- Front half of a round indoor robot's housing; 1,000 a year. Visible, and knocked at walking pace.
- Datum: robot axis and floor; front is -y. It meets the rear half at y = 0: radius 225, z = 40 to 277.
- A deck disc of 221.2 mm radius lies inside its top edge, from z = 274 to 277.
- A laser scanner stands at y = -174, 52 mm across up to z = 183 and at most 47 mm above, topping out at z = 229. Its beam at z = 216 needs 220 degrees free. The shell goes on from the front, past the scanner.
- A depth camera looks 45 degrees up through three 8.5 mm ports, 25 mm apart, at z = 173.5.
- A sonar of 46 x 22 mm looks forward at z = 253.5. Four more sensor windows of that size sit at ±37.5 and ±74.5 degrees.
- Bracket faces: x = ±183, y = -106, z = 62; and x = ±106, y = -76, z = 206.
- Ears with ST2.9 screws hold the camera at x = ±41, y = -207, z = 165, and the sonar at x = ±31, y = -211, z = 253.5.
- A status lamp looks forward at x = 0, z = 147.5, from a 4 mm hole with a 6 mm recess.
- A cover at each end of the slot's back wall, x = ±145 to ±209.7, closes a service window. Two ST2.9 screws hold it from the front.

The scanner needs a slot almost round the front, which nearly cuts the rim from the skirt. I keep them as one ABS moulding, 3 mm thick, and join them by the slot's back wall. In plan that wall is a V behind the scanner, ending in pillars of 30 mm radius. The beam clears them up to 123 degrees each side, 246 in all.

Everything but the four side windows, which need slides, is shaped for one straight pull to the front. The slot is 38.7 mm high at the skin and closes rearward by 0.6 degrees on floor and roof. A notch 49 mm wide through floor and back wall lets the shell slide past the 47 mm scanner.

Under the slot, a rounded scoop gives the camera its view upward. The ports run straight along the pull, with slanted seats behind them. The sensor windows have a 1.2 mm bevel.

Two level ribs stiffen the skirt and the rim. Bosses reach back to the four bracket faces, with 2.9 mm pilots that stay blind, so no bracket screw shows.

The model, in CadQuery:

```python
"""Front shell."""

import math
import cadquery as cq

BODY_R, SKIRT_Z, TOP_Z = 225, 40, 277
WALL, EDGE_R, SEAM_GAP = 3, 1.2, 0.4
DRAFT, SHELF_DRAFT = 1, 0.6  # degrees
SLOT_FLOOR_Z, SLOT_ROOF_Z = 196.3, 235  # at the front edge; both close in toward the rear
VEE_TIP_Y, VEE_SLOPE = -141.7, 0.5  # the slot's back wall in plan: y = tip + slope * |x|
PILLAR_R = 30
SCOOP_Y, SCOOP_Z, SCOOP_HALF, SCOOP_R, SCOOP_BLEND = -234, 199, 73, 32, 4
PORT_D = 8.5
PORT_Z = 173.5
PORTS = [(-25, -211.7), (0, -209.5), (25, -211.7)]  # x, and y of the seat behind the port, which slants at 45 degrees
LAMP_Z, LAMP_D, LAMP_SHANK_D, LAMP_SINK, LAMP_BOSS_Y = 147.5, 6, 4, 1.4, -216
OVAL_L = 46.4
OVAL_H = 22.4
OVAL_Z = 253.5
OVAL_ANGLES = (-74.5, -37.5, 37.5, 74.5)
WINDOW_BEVEL = 1.2  # round the four oval windows and the sonar's
SONAR_L = 46
SONAR_H = 22
SONAR_SCREW_X = 31
SONAR_EAR_Y = -211
SCANNER_Y, NOTCH_W, SHUT_OFF = -174, 49, 3  # the last is the lean of faces where the mould shuts, in degrees
SLOT_COVER_X = (145, 209.7)
SLOT_COVER_H = 34.2
POCKET_INSET = 6
POCKET_DEPTH = 4.3
POCKET_FLOOR = 2
RIBS, RIB_ROOT, RIB_TIP = [(53, 2.6), (272.4, 5)], 1.8, 1.1  # each rib's height and depth
SMALL_BOSS, LARGE_BOSS = (6, 2.4), (7.2, 2.9)  # outside and pilot, for ST2.9 and ST3.5
THICK, THIN = 3, 2  # thickness of the plate under the upper brackets, and of the brackets
BASE_Z = 43
MID_Z = 182
MID_TOP = MID_Z + THICK
BRACKET_HOLE_Z = 21
LOW_BRACKET, FRONT_BRACKET = (183, 106), (106, -76)  # x, and y of the boss's face
CAMERA_SCREW = (41, 165)
CAMERA_EAR_Y = -207
SIDES = (1, -1)


def tan(degrees):
    return math.tan(math.radians(degrees))


def both(points):
    """The left side's points and their mirror images on the right."""
    return [(side * x, y) for side in SIDES for x, y in points]


def radial(angle, radius, z):
    """A plane that looks out of the body at that angle from the front."""
    s, c = math.sin(math.radians(angle)), math.cos(math.radians(angle))
    return cq.Plane((radius * s, -radius * c, z), (c, s, 0), (s, -c, 0))


def vee_y(x):
    return VEE_TIP_Y + VEE_SLOPE * abs(x)


def wall_y(x):
    """How far from the plane y = 0 the round wall lies at x."""
    return math.sqrt((BODY_R - WALL) ** 2 - x * x)


def rod(d, centre, length):
    """A round bar along y."""
    x, y, z = centre
    return cq.Workplane("XZ", origin=(x, y + length / 2, z)).circle(d / 2).extrude(length)


def cone(root_r, face_r, face, length):
    """A cone along y, with its rear end at face."""
    x, y, z = face
    return cq.Workplane(obj=cq.Solid.makeCone(root_r, face_r, length, cq.Vector(x, y - length, z), cq.Vector(0, 1, 0)))


def boss(d, face, length):
    """A drafted screw boss that stands on a wall, with its face at face, looking to the rear."""
    return cone(d / 2 + length * tan(DRAFT * 0.6), d / 2, face, length)


def pilot(d, face, depth):
    return cone(d / 2 - depth * tan(DRAFT * 0.55), d / 2, face, depth)


POCKETS = [(x, vee_y(x) + POCKET_DEPTH) for x in (SLOT_COVER_X[0] + POCKET_INSET, SLOT_COVER_X[1] - POCKET_INSET)]  # x, y of the floor
SLOT_MID_Z = (SLOT_FLOOR_Z + SLOT_ROOF_Z) / 2
LOW_BRACKET_Z = BASE_Z - THIN


def front_half(body, past=0):
    """What lies ahead of the seam, or runs past it."""
    size = 3 * BODY_R
    rear = cq.Workplane(origin=(0, past - SEAM_GAP / 2, 0)).box(size, size, size, centered=(True, False, True))
    return body.cut(rear)


def half_drum(inset, past):
    """The front half of the round body, inset from the skin and running past its open edges."""
    base = cq.Plane((0, 0, SKIRT_Z - past), (0, 1, 0), (0, 0, 1))
    drum = cq.Workplane(base).circle(BODY_R - inset).extrude(TOP_Z - SKIRT_Z + 2 * past)
    if not inset:
        drum = drum.edges("%CIRCLE").fillet(EDGE_R)
    return front_half(drum, past)


def slot_room(inset):
    """The scanner's slot, grown by inset: a V in plan, with a pillar and a stepped seat for a cover at each end."""
    (x0, x1), (y0, y1) = SLOT_COVER_X, [y + POCKET_FLOOR for _, y in POCKETS]
    angle, lean, flat = math.degrees(math.atan(VEE_SLOPE)), tan(2 * DRAFT), 2 * POCKET_INSET
    seat = [
        (x0, vee_y(x0)),
        (x0 + lean * (y0 - vee_y(x0)), y0),
        (x0 + flat, y0),
        (x1 - flat, y1),
        (x1 - lean * (y1 - vee_y(x1)), y1),
        (x1, vee_y(x1)),
    ]

    def on_pillar(heading):
        a, h = math.radians(angle), math.radians(heading)
        return (
            x1 + PILLAR_R * (math.sin(h) - math.sin(a)),
            vee_y(x1) + PILLAR_R * (math.cos(a) - math.cos(h)),
        )

    mid_x, mid_y = on_pillar((angle + 84) / 2)
    end_x, end_y = on_pillar(84)
    far = BODY_R + 20
    plan = (
        cq.Workplane()
        .moveTo(far, -far)
        .lineTo(far, end_y)
        .lineTo(end_x, end_y)
        .threePointArc((mid_x, mid_y), seat[-1])
        .polyline([*seat[-2::-1], (0, VEE_TIP_Y), *[(-x, y) for x, y in seat]], includeCurrent=True)
        .threePointArc((-mid_x, mid_y), (-end_x, end_y))
        .lineTo(-far, end_y)
        .lineTo(-far, -far)
        .close()
    )
    if inset:
        plan = plan.offset2D(inset)
    fall = 1.1 * BODY_R * tan(SHELF_DRAFT)
    side = [
        (-BODY_R + k * 1.1 * BODY_R, z + way * (inset - k * fall))
        for z, way, ks in ((SLOT_FLOOR_Z, -1, (-0.2, 1)), (SLOT_ROOF_Z, 1, (1, -0.2)))
        for k in ks
    ]
    shelves = cq.Workplane("YZ").polyline(side).close().extrude(2 * BODY_R, both=True)
    return plan.extrude(TOP_Z).intersect(shelves)


def scoop(inset):
    """The hollow under the slot, ahead of the scanner, that the depth camera's ports look out of."""
    return (
        cq.Workplane(origin=(0, SCOOP_Y, SCOOP_Z))
        .ellipseArc(SCOOP_HALF + inset, SCOOP_R + inset, 180, 360, startAtCurrent=False)
        .close()
        .revolve(360, (0, 0, 0), (1, 0, 0))
    )


def front_form(inset, past=0):
    """All that lies more than inset behind the front shell's skin."""
    form = half_drum(inset, past).cut(slot_room(inset)).cut(scoop(inset))
    if not inset:
        form = form.faces("%REVOLUTION").edges().fillet(SCOOP_BLEND)
    return form


def rib(z, depth):
    """A level rib inside the shell; the upper one lies under the deck's edge."""
    r0, r1 = BODY_R - WALL + 0.5, BODY_R - WALL - depth
    section = [(r0, z - RIB_ROOT / 2), (r0, z + RIB_ROOT / 2), (r1, z + RIB_TIP / 2), (r1, z - RIB_TIP / 2)]
    return front_half(cq.Workplane("XZ").polyline(section).close().revolve(360, (0, 0, 0), (0, 1, 0)))


def scanner_notch():
    """The notch by which the front shell passes the scanner: through the slot's floor and back wall."""
    run, r = VEE_TIP_Y + 30 - SCANNER_Y, NOTCH_W / 2
    lean = math.radians(SHUT_OFF)
    nose_x, nose_y = r * math.cos(lean), -r * math.sin(lean)
    mouth = r + run * tan(SHUT_OFF)
    return (
        cq.Workplane(origin=(0, SCANNER_Y, SLOT_FLOOR_Z - 2 * WALL))
        .moveTo(-nose_x, nose_y)
        .threePointArc((0, -r), (nose_x, nose_y))
        .lineTo(mouth, run)
        .lineTo(-mouth, run)
        .close()
        .extrude(SLOT_ROOF_Z - SLOT_FLOOR_Z + 2 * WALL - 2)
    )


def oval_window(angle):
    """A sensor window in the rim."""
    return cq.Workplane(radial(angle, BODY_R, OVAL_Z)).slot2D(OVAL_L, OVAL_H).extrude(2 * WALL, both=True)


def on_window_rim(edge):
    """Whether an edge is where a window meets the skin."""
    ends = (edge.startPoint(), edge.endPoint())
    return abs(edge.Center().z - OVAL_Z) < OVAL_H / 2 + 1 and all(abs(math.hypot(p.x, p.y) - BODY_R) < 0.01 for p in ends)


def make_front_shell():
    """Skirt, slot and rim in one ABS moulding, drawn toward the front."""
    shell = front_form(0).cut(front_form(WALL, 1))
    for z, depth in RIBS:
        shell = shell.union(rib(z, depth))
    shell = shell.cut(scanner_notch())
    for angle in OVAL_ANGLES:
        shell = shell.cut(oval_window(angle))
    sonar_window = (
        cq.Workplane("XZ", origin=(0, WALL * 2 - BODY_R, OVAL_Z))
        .slot2D(SONAR_L + 0.4, SONAR_H + 0.4)
        .extrude(3 * WALL)
    )
    shell = shell.cut(sonar_window)
    shell = shell.edges().filter(on_window_rim).chamfer(WINDOW_BEVEL)

    room = front_form(WALL - 1, 1)  # keeps the roots of seats and bosses within the wall
    for x, y in PORTS:  # a slanted seat behind each port
        port = (x, y, PORT_Z)
        ahead = cq.Workplane(cq.Plane(port, (1, 0, 0), (0, -1, 1))).rect(6 * PORT_D, 6 * PORT_D).extrude(6 * PORT_D)
        seat = rod(PORT_D + 3.2, port, 3 * PORT_D).intersect(ahead).intersect(room)
        shell = shell.union(seat).cut(rod(PORT_D, port, 4 * PORT_D))

    shell = (
        shell.union(boss(LAMP_SHANK_D + 3.6, (0, LAMP_BOSS_Y, LAMP_Z), BODY_R + LAMP_BOSS_Y - 2))
        .cut(rod(LAMP_SHANK_D, (0, -BODY_R, LAMP_Z), 30))
        .cut(rod(LAMP_D, (0, -BODY_R, LAMP_Z), 2 * LAMP_SINK))
    )

    bosses = [(SMALL_BOSS, (x, SONAR_EAR_Y, z), wall_y(x) + SONAR_EAR_Y) for x, z in both([(SONAR_SCREW_X, OVAL_Z)])]
    bosses += [(SMALL_BOSS, (x, CAMERA_EAR_Y, z), wall_y(x) + CAMERA_EAR_Y) for x, z in both([CAMERA_SCREW])]
    bosses += [(SMALL_BOSS, (x, y + POCKET_FLOOR + 9, SLOT_MID_Z), 9 - WALL) for x, y in both(POCKETS)]
    bosses += [
        (LARGE_BOSS, (x, y, LOW_BRACKET_Z + BRACKET_HOLE_Z), wall_y(x) + y)
        for x, y in both([(LOW_BRACKET[0], -LOW_BRACKET[1])])
    ]
    bosses += [
        (LARGE_BOSS, (x, y, MID_TOP + BRACKET_HOLE_Z), y - vee_y(x) - WALL)
        for x, y in both([FRONT_BRACKET])
    ]
    for (outside, hole), face, length in bosses:
        shell = shell.union(boss(outside, face, length + 2 * WALL).intersect(room))
        if face[2] == SLOT_MID_Z:  # the slot covers' screws come from the front
            shell = shell.cut(rod(hole, face, 20))
        else:
            shell = shell.cut(pilot(hole, face, length + 0.2))

    x0, x1 = POCKETS[0][0] + 2 * POCKET_INSET, POCKETS[1][0] - 2 * POCKET_INSET
    service_windows = (  # behind the slot covers
        cq.Workplane("XZ", origin=(0, vee_y(x0) + 30, SLOT_MID_Z))
        .pushPoints(both([((x0 + x1) / 2, 0)]))
        .rect(x1 - x0, SLOT_COVER_H - 12)
        .extrude(30)
        .edges("|Y")
        .fillet(WALL)
    )
    return shell.cut(service_windows)


result = make_front_shell()
```
